For cleaning, the hopper of a screw feeder tips back by 60° about this bar.

- Two aluminium brackets carry the bar, each 15 thick with a slit bore Ø20, their outer faces 253 apart. One is locked by a hand lever; the other drags all the time with about 12 N m.
- The hopper's saddle, also aluminium, 30 wide with a slit bore Ø20, is clamped on the bar 24 mm to the front of the middle and turns with it.
- The bar turns in the brackets by hand, a few times a week, and gets no oil, since oil would reach the screws.
- It mustn't wander endways by more than half a millimetre.
- With the hopper tipped and somebody leaning on it, the saddle presses on the bar with about 930 N.
- Yearly need: 200.

Dry aluminium turning in aluminium clamps tends to gall, so the bar is stainless 303, which also machines freely and doesn't rust.

It is one plain diameter, 19.96, so that saddle and brackets slide on from either end with 0.04 of play and the clamps close evenly. Bending is worst at the saddle: 930 x 95 x 143 / 238 = 53 N m. On a section modulus of 781 mm³ that is 68 MPa, well within 303. The 12 N m of drag adds only 8 MPa of torsion.

The length, 253.4, holds it endways. It stands 0.2 out of each bracket, and an M8 screw with a 24 mm washer closes each end. The washers tighten on the bar and not on the brackets, so it turns freely and floats 0.4 in all.

Bright bar is faced, chamfered and tapped 16 deep at both ends, then ground centreless for a straight, smooth surface in the clamps.

The part in build123d (millimetres):

```python
"""Pivot bar."""

from build123d import *

UP = (0, 0, 1)
HIGH = (Align.CENTER, Align.CENTER, Align.MAX)
SIDES = (-1, 1)
CUT = Mode.SUBTRACT


def about(width, middle=0):
    return middle - width / 2, middle + width / 2


def seat(x, y, z, out=UP, along=None):
    """Where a screw or fitting bears: its z points out of the work, its x along a slot."""
    return Location(Plane((x, y, z), x_dir=along, z_dir=out))


def both_ends(length):
    return [seat(0, 0, s * length / 2, (0, 0, s)) for s in SIDES]


PITCH = {3: 0.5, 4: 0.7, 5: 0.8, 6: 1, 8: 1.25, 10: 1.5, 12: 1.75}
ROD_D = 20
ROD_PLAY = 0.04
BAR = 30
PORTAL_W = 268
UPRIGHT_Y = (PORTAL_W - BAR) / 2
BRACKET_T = 15
PIVOT_L = 2 * UPRIGHT_Y + BRACKET_T + 0.4


def outline(plane, points):
    """A closed sketch through (x, y) or (x, y, corner radius)."""
    with BuildSketch(plane, mode=Mode.PRIVATE) as sketch:
        Polygon(*[point[:2] for point in points], align=None)
        for x, y, radius in (point for point in points if len(point) == 3):
            fillet(sketch.vertices().sort_by_distance((x, y, 0))[0], radius)
    return sketch.sketch


def turned(points, mode=Mode.ADD, angles=(0, 360)):
    revolve(outline(Plane.XZ.rotated((0, 0, angles[0])), points), Axis.Z, angles[1] - angles[0], mode=mode)


def drill(seats, d, depth, mode=CUT):
    with Locations(*seats):
        Cylinder(d / 2, depth, align=HIGH, mode=mode)


def tap_drill(d, pitch=None):
    return round(d - (pitch or PITCH[d]) + 0.01, 1)


def tap(seats, d, screw_length, pitch=None):
    """A blind thread for a screw of that length, with the tap drill running on under it."""
    drill(seats, d, screw_length + 1.5 * (pitch or PITCH[d]))
    drill(seats, tap_drill(d, pitch), screw_length + 3.5 * (pitch or PITCH[d]))


def rod(d, zs, edge=1):
    turned([(0, zs[0]), (d / 2 - edge, zs[0]), (d / 2, zs[0] + edge), (d / 2, zs[1] - edge), (d / 2 - edge, zs[1]), (0, zs[1])])


with BuildPart() as bar:
    rod(ROD_D - ROD_PLAY, about(PIVOT_L))
    tap(both_ends(PIVOT_L), 8, 14)

result = bar.part
```
